- Output of a miniature servo: turns the arm and the position sensor.
- Heights from the toothing's underside.
- Driver: 12 teeth, module 0.25, 20 degrees, shift +0.3, thinned by 0.035 mm, 4.5 mm away, from -0.2 to 1.94. Reduction 2:1, backlash 0.015 mm.
- Upper bearing: bush, bore 3.5, from 3.85 to 5.25. Lower bearing: the sensor's 1.5 mm shaft, entering 3.3; its last 1.3 has a flat 0.45 from the axis. No backlash to the sensor.
- Axial stops: bush above; ring of radius 0.95 to 1.65 at -0.05 below, open over 120 degrees towards the driver.
- Turret bore 6.5. Two lugs, inner radius 2.1, from 2.05 to 3.85, have stop faces 180 degrees apart. Travel: 75 degrees each way.
- Arm: serrated bore, 15 teeth, 3.4/3.0 mm, from 6.45 to 9.15; M2 screw reaching 2.7 into the shaft.
- 0.142 N m stalled, 20 N at 7 mm radius.
- 30,000 yearly.

Wheel, stop tab, journal and serration share one axis and one torque, so they are one metal injection moulding. The teeth carry 142/3.0 = 47 N, which calls for hardened 42CrMo4.

- The wheel has 24 teeth, thickened by 0.02 mm into the room that the thinned driver leaves.
- The tab is 30 degrees wide. Between faces 180 degrees apart, that gives 75 degrees each way.
- The journal is 3.485 mm. Its shoulder at 3.8 leaves 0.05 mm under the bush.
- The lower bore is round for 2.3 mm, so the sensor shaft's full diameter takes the side load. Only beyond that does a D-shape turn the flat. Retaining compound fills the 0.02 mm of play, which removes the backlash.
- A ring-shaped recess 1.3 mm deep evens out the wall under the teeth.
- The M2 thread is 3.4 mm deep and leaves 0.5 mm of steel under the serration's roots.

The part in FreeCAD (millimetres):

```python
"""Output gear. Last wheel, stop tab, journal and spline in one. Origin: middle of the wheel's underside."""

import math
import FreeCAD as App
import Part
from FreeCAD import Vector

EDGE_R = 0.3
LEAD_IN, WIDE_LEAD_IN = 0.15, 0.3  # the wide one wherever the wall has room for it
PRESSURE_ANGLE, ROOT_FILLET = 20, 0.3  # the fillet in modules
TOOTH_TRADE = 0.02  # the last pinion gives this much of its teeth's thickness to the output wheel: both roots then bear 430 MPa, stalled on 6 V


class Teeth:
    def __init__(self, module, count, shift, thinning=0, addendum=1):
        self.module, self.count, self.shift = module, count, shift
        self.thinning, self.addendum = thinning, addendum


OUTPUT_WHEEL = Teeth(0.25, 24, -0.3, -TOOTH_TRADE, 0.9)
BOND_PLAY = 0.02  # motor pinion and output gear slip onto shafts with a flat, and retaining compound fills this play
OUTPUT_Z, OUTPUT_FACE, OUTPUT_PLAY = 2.85, 1.9, 0.05  # it floats so far down to its rest and up to the bush: less than the 0.15 that the sensor's shaft can float each way
HUB_D, JOURNAL_D, JOURNAL_PLAY = 3.9, 3.5, 0.015
RECESS_D, RECESS_HUB_D, RECESS_DEPTH = 4.2, 3.0, 1.3
TAB_ANGLE = 30
TAB_CLEAR = 0.1
BUSH_Z = 6.7
SPLINE_D, SPLINE_ROOT, SPLINE_TEETH = 3.4, 3.0, 15  # the servo's own serration, which its horn shares
SPLINE_Z, SHAFT_TOP = 9.2, 12.0
THREAD_D, THREAD_PITCH, THREAD_DEPTH, TAP_HOLE_DEPTH = 2.0, 0.4, 3.4, 5.0  # M2
POT_SHAFT_D, POT_FLAT, POT_FLAT_L, POT_ENTERS = 1.5, 0.45, 1.3, 3.3  # the flat lies 0.45 from the axis, deep inside the output gear
PILOT_H = POT_ENTERS - POT_FLAT_L + EDGE_R  # the round part of the gear's bore


def polar(r, degrees):
    a = math.radians(degrees)
    return Vector(r * math.cos(a), r * math.sin(a), 0)


def arc(a, b, c):
    return Part.Arc(a, b, c).toShape()


def line(a, b):
    return Part.LineSegment(a, b).toShape()


def spline(points):
    curve = Part.BSplineCurve()
    curve.interpolate(points)
    return curve.toShape()


def sector(inner, outer, middle, angle):
    ends = (middle - angle / 2, middle, middle + angle / 2)
    near, far = ([polar(r, a) for a in ends] for r in (inner, outer))
    return Part.Face(Part.Wire([arc(*far), line(far[2], near[2]), arc(*near[::-1]), line(near[0], far[0])]))


def tip_radius(teeth):
    return teeth.module * (teeth.count / 2 + teeth.addendum + teeth.shift)


def root_radius(teeth):
    return teeth.module * (teeth.count / 2 - 1.25 + teeth.shift)


def gear_outline(teeth, tooth_at):
    """An involute spur gear with rounded roots, and a tooth at that angle."""
    pressure = math.radians(PRESSURE_ANGLE)
    pitch_r, tip, root = teeth.module * teeth.count / 2, tip_radius(teeth), root_radius(teeth)
    base = pitch_r * math.cos(pressure)
    thickness = teeth.module * (math.pi / 2 + 2 * teeth.shift * math.tan(pressure)) - teeth.thinning

    def half(r):
        at = math.acos(min(1, base / r))
        return math.degrees(thickness / (2 * pitch_r) + math.tan(pressure) - pressure - math.tan(at) + at)

    round_r = ROOT_FILLET * teeth.module
    flank = [(r, half(r)) for r in (root + round_r + (tip - root - round_r) * k / 5 for k in range(6))]
    foot = [(root + round_r * (1 - quarter.y), flank[0][1] + math.degrees(round_r * (1 - quarter.x) / root)) for quarter in (polar(1, a) for a in (0, 45, 90))]
    step, edges = 360 / teeth.count, []
    for middle in (tooth_at + k * step for k in range(teeth.count)):
        rising, falling, before, after = ([polar(r, middle + side * a) for r, a in points] for points in (flank, foot) for side in (-1, 1))
        edges += [arc(*before[::-1]), spline(rising), arc(rising[-1], polar(tip, middle), falling[-1]),
                  spline(falling[::-1]), arc(*after),
                  arc(after[-1], polar(root, middle + step / 2), polar(root, middle + step - foot[-1][1]))]
    return Part.Face(Part.Wire(edges))


def end_chamfer(radius, z, size):
    """The section that, turned about z, takes a lead-in off the upper ends of teeth."""
    corners = [Vector(radius - size, 0, z), Vector(radius + size, 0, z - 2 * size), Vector(radius + size, 0, z)]
    return Part.Face(Part.makePolygon(corners + corners[:1]))


def spline_outline(tooth_at):
    """The output's serration, as on the shaft and in the horn."""
    step, edges = 360 / SPLINE_TEETH, []
    for middle in (tooth_at + k * step for k in range(SPLINE_TEETH)):
        land = [polar(SPLINE_D / 2, middle + part * step) for part in (-0.15, 0, 0.15)]
        root = [polar(SPLINE_ROOT / 2, middle + part * step) for part in (0.35, 0.5, 0.65)]
        edges += [arc(*land), line(land[2], root[0]), arc(*root), line(root[2], polar(SPLINE_D / 2, middle + 0.85 * step))]
    return Part.Face(Part.Wire(edges))


def d_outline(d, flat, play=0):
    """A shaft's end with its flat, or with play the hole that takes it."""
    r, flat = (d + play) / 2, flat + play / 2
    y = math.sqrt(r * r - flat * flat)
    upper, lower = Vector(flat, y, 0), Vector(flat, -y, 0)
    return Part.Face(Part.Wire([arc(upper, Vector(-r, 0, 0), lower), line(lower, upper)]))


shoulder, top = BUSH_Z - OUTPUT_PLAY - OUTPUT_Z, SHAFT_TOP - OUTPUT_Z
gear = gear_outline(OUTPUT_WHEEL, 0).extrude(Vector(0, 0, OUTPUT_FACE))
tab = sector(RECESS_HUB_D / 2, tip_radius(OUTPUT_WHEEL), 180, TAB_ANGLE).extrude(Vector(0, 0, shoulder - TAB_CLEAR))
gear = gear.fuse(tab).removeSplitter()
gear = gear.fuse(Part.makeCylinder(HUB_D / 2, shoulder)).removeSplitter()
gear = gear.fuse(Part.makeCylinder((JOURNAL_D - JOURNAL_PLAY) / 2, SPLINE_Z - OUTPUT_Z)).removeSplitter()
serration = spline_outline(0).extrude(Vector(0, 0, SHAFT_TOP - SPLINE_Z))
serration.translate(Vector(0, 0, SPLINE_Z - OUTPUT_Z))
gear = gear.fuse(serration).removeSplitter()
gear = gear.cut(end_chamfer(SPLINE_D / 2, top, WIDE_LEAD_IN).revolve(Vector(0, 0, 0), Vector(0, 0, 1), 360))  # lead-in for bush and horn

# cored out to an even wall
recess = Part.makeCylinder(RECESS_D / 2, RECESS_DEPTH).cut(Part.makeCylinder(RECESS_HUB_D / 2, RECESS_DEPTH))
gear = gear.cut(recess).removeSplitter()

# the potentiometer's shaft is the lower journal: a round pilot takes its side load, and only beyond that the flat turns it
pilot_r = (POT_SHAFT_D + BOND_PLAY) / 2
gear = gear.cut(d_outline(POT_SHAFT_D, POT_FLAT, BOND_PLAY).extrude(Vector(0, 0, top)))
gear = gear.cut(Part.makeCylinder(pilot_r, PILOT_H)).removeSplitter()
gear = gear.cut(Part.makeCone(pilot_r + LEAD_IN, pilot_r, LEAD_IN))

gear = gear.cut(Part.makeCylinder(THREAD_D / 2, THREAD_DEPTH, Vector(0, 0, top - THREAD_DEPTH)))
gear = gear.cut(Part.makeCylinder((THREAD_D - THREAD_PITCH) / 2, TAP_HOLE_DEPTH, Vector(0, 0, top - TAP_HOLE_DEPTH)))

result = gear.removeSplitter()
Part.show(result)
```
